A small quadcopter lands on two carbon tubes, and their four ends need feet.
- Tube: 4 mm outside, 2 mm bore, ends chamfered 0.3 mm. Its axis runs level, 4 mm above the floor.
- The foot touches the floor and must not mark it or slip on smooth concrete.
- It takes 30 N upward in a hard landing, and covers the tube's sharp end when the aircraft runs into something.
- It is pushed on by hand and stays on without glue, so that a worn one can be changed.
- Rear feet also butt against a flat 2 mm arch that the tube passes through.
- Dry halls, 0 to 40 °C.
- 600 a year, with only a small tool allowed.

Grip on the floor and grip on the tube both ask for rubber. I press the foot from silicone in a small two-part mould, which 600 a year can carry.

The tube's height gives the outside: 8 mm diameter, so the foot just reaches the floor. The bore is 3.7 mm and 7 mm deep. On the 4 mm tube it stretches by 8 %, which holds it without glue. A short cone at the mouth, opening to 4.6 mm, starts it over the tube's end.

The foot is 10.5 mm long, so 3.5 mm of solid rubber lies ahead of the tube for a head-on knock, and the wall under the tube is about 2 mm. The nose is rounded almost to a half ball, so it slides over joints in the floor. The mouth's outer edge has a 1.2 mm radius, and the mould parts where that radius ends. A pin in the core forms the bore, and the soft rubber pulls off it.

CAD program (build123d, mm):

```python
"""Skid cap."""

from build123d import *

SKID_Z = 4
SKID_D = 4
CAP_D, CAP_L, CAP_GRIP, CAP_BORE, CAP_EDGE = 2 * SKID_Z, 10.5, 7, 3.7, 1.2  # stretched over the tube
UP = (Align.CENTER, Align.CENTER, Align.MIN)

with BuildPart() as cap:
    Cylinder(CAP_D / 2, CAP_L, align=UP)
    fillet(cap.edges().group_by(Axis.Z)[-1], CAP_D / 2 - 0.3)
    fillet(cap.edges().group_by(Axis.Z)[0], CAP_EDGE)
    Cone(SKID_D / 2 + 0.3, CAP_BORE / 2, 0.5, align=UP, mode=Mode.SUBTRACT)
    Cylinder(CAP_BORE / 2, CAP_GRIP, align=UP, mode=Mode.SUBTRACT)

result = cap.part
```
